A cage door's sliding latch needs a housing that holds its works and fixes them to the door's 12 mm wide stile. Take the middle of the stile's front, midway between the fixings, as zero, with plus toward the hinges. Two M3 screws sit 29 mm above and below. Inside goes a bolt guide, 32 mm high and 13.4 deep, from -10 to +11 mm, which is welded to the housing's front; its spring lug may stand out at the side, to +14 mm. The knob's 8 mm neck comes out through that front and travels from -2 to +5 mm, and the housing must stop it at both ends. The strike's edge is at -11.5 mm, and the buyer's latch must be settable by 1.5 mm either way. Fingers push it daily, and a parrot can chew it, so no zinc. Yearly need: 15,000.

A strip of 1 mm DC01 steel folded to a hat shape covers the guide's channel and provides its own feet. Inside it is 42 mm high and 13.4 deep, so the guide fits with 5 mm at each end and rests against the front, where it is welded.

The knob's slot is 15 mm long and 8.4 wide. An 8 mm neck moves 7 mm in it, so the slot itself is the stop at both ends. The feet have cross slots, 6.6 x 3.6 mm, which give the 1.5 mm of setting each way besides the screws' own clearance.

The strip is 23 mm wide, from -10 to +13 mm. Its edge stays 1.5 mm from the strike, exactly the travel that the setting needs. Blank, slots and folds are press work in one thickness, with corners rounded to 2 mm for fingers. It is chrome plated once the guide is in.

The part in CadQuery (millimetres):

```python
"""Latch case. x runs down the door, y toward the hinges, and z outward from the backs of the feet.

y = 0 is the middle of the strip, 1.5 mm to the hinge side of the brief's zero.
"""

import cadquery as cq

SIDES = (1, -1)                                         # along x: the lower screw, then the upper
SHEET_CORNER = 2
LATCH_H = 70
LATCH_T = 1
LATCH_SCREW = 29
LATCH_HOLE = 3.6
LATCH_ADJUST = 3                                        # slots in the case, by which it is set to its strike
CASE_X0, CASE_X1, CASE_SPAN = -10, 13, 42
BOLT = 12
BOLT_PLAY = 0.4
KNOB_X = -2
KNOB_NECK = 8
KNOB_SLOT = 8.4
STROKE = 7
CASE_DEEP = LATCH_T + BOLT + BOLT_PLAY
SLOT_RUN = STROKE - KNOB_SLOT + KNOB_NECK               # the knob's neck meets the slot's ends


def folded_hat(span, deep, t, width, length=LATCH_H):
    """A strip folded to a hat, with the corners of its ends rounded."""
    ends, inner, outer = length / 2, span / 2, span / 2 + t
    return (
        cq.Workplane("XZ")
        .polyline([
            (-ends, 0), (-inner, 0), (-inner, deep), (inner, deep), (inner, 0), (ends, 0),
            (ends, t), (outer, t), (outer, deep + t), (-outer, deep + t), (-outer, t), (-ends, t),
        ])
        .close()
        .extrude(width / 2, both=True)
        # insides of the bends
        .edges("|Y")
        .filter(lambda e: abs(e.Center().x) < ends - t and t / 2 < e.Center().z < deep + t / 2)
        .fillet(1)
        # outsides of the bends
        .edges("|Y and (<Z or >Z)")
        .filter(lambda e: abs(e.Center().x) < ends - t)
        .fillet(t + 1)
        .edges("|Z and (<X or >X)")
        .fillet(SHEET_CORNER)
    )


hat, middle = folded_hat(CASE_SPAN, CASE_DEEP, LATCH_T, CASE_X1 - CASE_X0), (CASE_X0 + CASE_X1) / 2
slots = (
    cq.Workplane("XY")
    .pushPoints([(0, KNOB_X + STROKE / 2 - middle)])
    .slot2D(SLOT_RUN + KNOB_SLOT, KNOB_SLOT, 90)
    .pushPoints([(s * LATCH_SCREW, -middle) for s in SIDES])
    .slot2D(LATCH_ADJUST + LATCH_HOLE, LATCH_HOLE, 90)
    .extrude(2 * CASE_DEEP)
)
case = hat.cut(slots)

result = case
```
